- We need the removable axle of a door hinge, 500,000 a year. It stands upright and keeps five knuckles and two small bearings in line.
- Datum: the top face of the barrel, measured downwards. The barrel is 101.6 mm long and 11.4 mm across, with a 7.0 mm bore open at both ends.
- The top knuckle, 0 to 17.5 mm, is fixed to the frame. The axle must stay still in it and not climb as the door swings.
- The door's knuckles turn on the axle, greased, with 0.1 to 0.3 mm of play.
- Side load is 100 N at most, with up to 10.5 mm of axle unsupported.
- A fitter drives it out upwards with a hammer and punch, and puts it back through bores that may be slightly out of line.
- It is used indoors. The top is in view and should match a brass-plated barrel.

A plain shank with a head does the work, and its shape suits cold heading from C10C wire, followed by brass plating.

The shank is 6.75 mm, which gives 0.25 mm of play. Bending at the longest unsupported length is 100 × 10.5 / 30.2 = 35 MPa, so the steel needs no hardening.

The head is 10.8 mm across and 2.6 mm high. It rests on the top knuckle without overhanging the barrel, and its rim is rounded.

Under the head, a straight knurl 6 mm long and 7.09 mm over the crests bites into the fixed knuckle. A 1 mm cone leads it in. The grip depends on how closely the bore is sized, but gravity also holds the pin down.

At 99 mm the shank stops 2.6 mm inside the barrel, out of sight but within reach of a punch. Its end tapers to 5.2 mm over 2 mm to find the next bore.

The model, in CadQuery:

```python
"""Pin. The underside of the head is z = 0."""

import cadquery as cq

T = 2.2
BARREL_D = 11.4
BORE = BARREL_D - 2 * T
HEAD_D = 10.8
HEAD_H = 2.6
HEAD_R = 1.1
PIN_D = BORE - 0.25
PIN_L = 99
KNURL_D = BORE + 0.09  # over the crests of a straight knurl that bites in the top knuckle
KNURL_L = 6
KNURL_LEAD = 1
TIP_D = 5.2
TIP_L = 2

pin = (
    cq.Workplane("XZ")
    .polyline([
        (0, -PIN_L), (TIP_D / 2, -PIN_L), (PIN_D / 2, TIP_L - PIN_L),
        (PIN_D / 2, -KNURL_L - KNURL_LEAD), (KNURL_D / 2, -KNURL_L), (KNURL_D / 2, 0),
        (HEAD_D / 2, 0), (HEAD_D / 2, HEAD_H), (0, HEAD_H),
    ])
    .close()
    .revolve(360, (0, 0, 0), (0, 1, 0))
    .edges(cq.selectors.RadiusNthSelector(-1))
    .fillet(HEAD_R)
)

result = pin
```
